Carries one drive wheel's shaft on the side wall of a robotic mower and holds its gear motor. Distances run outward along the axle from the mower's middle.

- Wall: outer face at 131 mm. Round opening of 62.3 mm, with a 66 mm recess from 127.4 to 130.4 for a 2.5 mm O-ring. Four holes for 4.2 mm screws on an 84 mm circle, at 45°.
- Gear motor, inside: front face at 107, a 27.8 mm pilot to 109.8, four 2.9 mm screws on a 52 mm circle, at 0°.
- Shaft: 12 mm, in two 6001 bearings (28 × 8) at 110 to 118 and 140 to 148, with a shaft seal 22 × 7 at 151 to 158.
- Wheel: starts at 153, with a recess 33 mm wide to 159.
- Loads: 150 N across the shaft at 175; 6 N m reaction from the motor.
- Wet grass, mud, hose. 120,000 a year.

The 150 N act 31 mm outside the outer bearing, and the bearings are 30 mm apart, so that seat takes 150 × 61 / 30 = 305 N. Both seats must stay round and in line in the wet. That rules out nylon, which swells, and leads to glass-filled PBT.

It is moulded along the axle, then one 27.91 mm bore is cut for both bearings, so they share an axis. They are pressed in with 0.09 mm of interference, the outer one against a shoulder at 148.

A 62 mm spigot centres the housing and squeezes the O-ring to 2.0 mm, by 20%. The flange is 3.5 mm thick, with a boss at each wall screw. Between the spigot and the 3 mm bearing tube the piece is hollow, to avoid a thick section, and four posts there take the motor's screws.

Outside, eight tapered ribs brace the nose. It is 28 mm across and ends at 158, inside the wheel's recess.

The model, in FreeCAD:

```python
"""Drive housing."""

import math
import FreeCAD as App
import Part
from FreeCAD import Vector

RIB, DRAFT, RIB_DRAFT = 2, 1, 0.6
PRESS = 0.09
PILOT = {2.9: 2.3, 3.5: 2.8, 4.2: 3.4}  # cored holes for thread-forming screws
CLEAR = {2.9: 3.2, 3: 3.4, 3.5: 3.9, 4: 4.5, 4.2: 4.6}
GEAR_FACE = 107
GEAR_PCD = 52
SPIGOT_D, FLANGE_X, FLANGE_PCD, HOUSING_END = 62, 131, 84, 158
BEARING_X = (110, 140)
SEAL_X = 151
UP = Vector(0, 0, 1)


def rect(x, wide, long, z):
    """A rectangular wire at height z, centred on (x, 0)."""
    points = [Vector(x + u * wide / 2, v * long / 2, z) for u, v in ((1, -1), (1, 1), (-1, 1), (-1, -1))]
    return Part.makePolygon(points + points[:1])


def around(radius, count, first=0):
    angles = [math.radians(first + 360 * k / count) for k in range(count)]
    return [(radius * math.cos(a), radius * math.sin(a)) for a in angles]


def peg(x, y, d, z0, z1, draft=DRAFT):
    """A round boss or hole, d across at z0, that narrows by the draft toward z1."""
    high, base, way = abs(z1 - z0), Vector(x, y, z0), Vector(0, 0, z1 - z0)
    if draft:
        return Part.makeCone(d / 2, d / 2 - high * math.tan(math.radians(draft)), high, base, way)
    return Part.makeCylinder(d / 2, high, base, way)


def rod(x, y, d, z0, z1):
    return peg(x, y, d, z0, z1, 0)


def pilot(x, y, screw, mouth, end):
    """The cored hole for a thread-forming screw."""
    return peg(x, y, PILOT[screw] + 0.1, mouth, end, 0.55)


def rib(a, b, z0, z1, thick=RIB):
    """A rib from a to b in plan, rooted at z0."""
    start = Vector(a[0], a[1], 0)
    way = Vector(b[0], b[1], 0) - start
    long = way.Length
    inset = abs(z1 - z0) * math.tan(math.radians(RIB_DRAFT))
    root = rect(long / 2, long, thick, z0)
    tip = rect(long / 2, long - 2 * inset, thick - 2 * inset, z1)
    body = Part.makeLoft([root, tip], True, True)
    return body.rotated(Vector(0, 0, 0), UP, math.degrees(math.atan2(way.y, way.x))).translated(start)


def turned(profile):
    """A solid of revolution about the Z axis, from points (radius, z)."""
    points = [Vector(r, 0, z) for r, z in profile]
    return Part.Face(Part.makePolygon(points + points[:1])).revolve(Vector(0, 0, 0), UP, 360)


BEARING_D = 28 - PRESS
BEARING_END = BEARING_X[1] + 8

r, face, seat = SPIGOT_D / 2, FLANGE_X + 3.5, BEARING_END

# the bearing seat is for two 6001, the outer one for a 12 x 22 x 7 shaft seal
housing = turned([
    (r - 2.4, GEAR_FACE), (r - 0.6, GEAR_FACE), (r - 0.2, GEAR_FACE + 1), (r, FLANGE_X - 4), (r, FLANGE_X),
    (36, FLANGE_X), (35.9, face), (17.2, face), (17, SEAL_X - 0.5), (14.2, SEAL_X + 1), (14, HOUSING_END),
    (11.4, HOUSING_END), (11, HOUSING_END - 0.6), (11, SEAL_X), (8, SEAL_X), (8, SEAL_X - 2),
    (12, SEAL_X - 2), (12, seat), (BEARING_D / 2, seat), (BEARING_D / 2, BEARING_X[0]),
    (14.4, GEAR_FACE), (16.8, GEAR_FACE), (17.2, FLANGE_X), (r - 2.8, FLANGE_X),
])

bosses = []
for x, y in around(FLANGE_PCD / 2, 4, 45):
    bosses.append(peg(x, y, 11, FLANGE_X, face))
    bosses.append(rib((0.8 * x, 0.8 * y), (x, y), FLANGE_X, face, 10.6))
housing = housing.multiFuse(bosses).removeSplitter()

posts = []
for x, y in around(GEAR_PCD / 2, 4):
    posts.append(peg(x, y, 6.6, GEAR_FACE, FLANGE_X + 1, -RIB_DRAFT))
    posts.append(rib((0.62 * x, 0.62 * y), (0.9 * x, 0.9 * y), FLANGE_X + 1, GEAR_FACE + 2))
housing = housing.multiFuse(posts).removeSplitter()

web = Part.makeLoft([rect(24, 22, 2.4, face - 0.5), rect(16, 3, 1.8, SEAL_X - 2)], True, True)
webs = [web.rotated(Vector(0, 0, 0), UP, 45 * k + 22.5) for k in range(8)]
housing = housing.multiFuse(webs).removeSplitter()

holes = [rod(x, y, CLEAR[4.2], FLANGE_X - 1, face + 1) for x, y in around(FLANGE_PCD / 2, 4, 45)]
holes += [pilot(x, y, 2.9, GEAR_FACE - 1, FLANGE_X) for x, y in around(GEAR_PCD / 2, 4)]
holes.append(rod(0, 0, BEARING_D, GEAR_FACE, seat))
housing = housing.cut(holes).removeSplitter()

result = housing
Part.show(result)
```
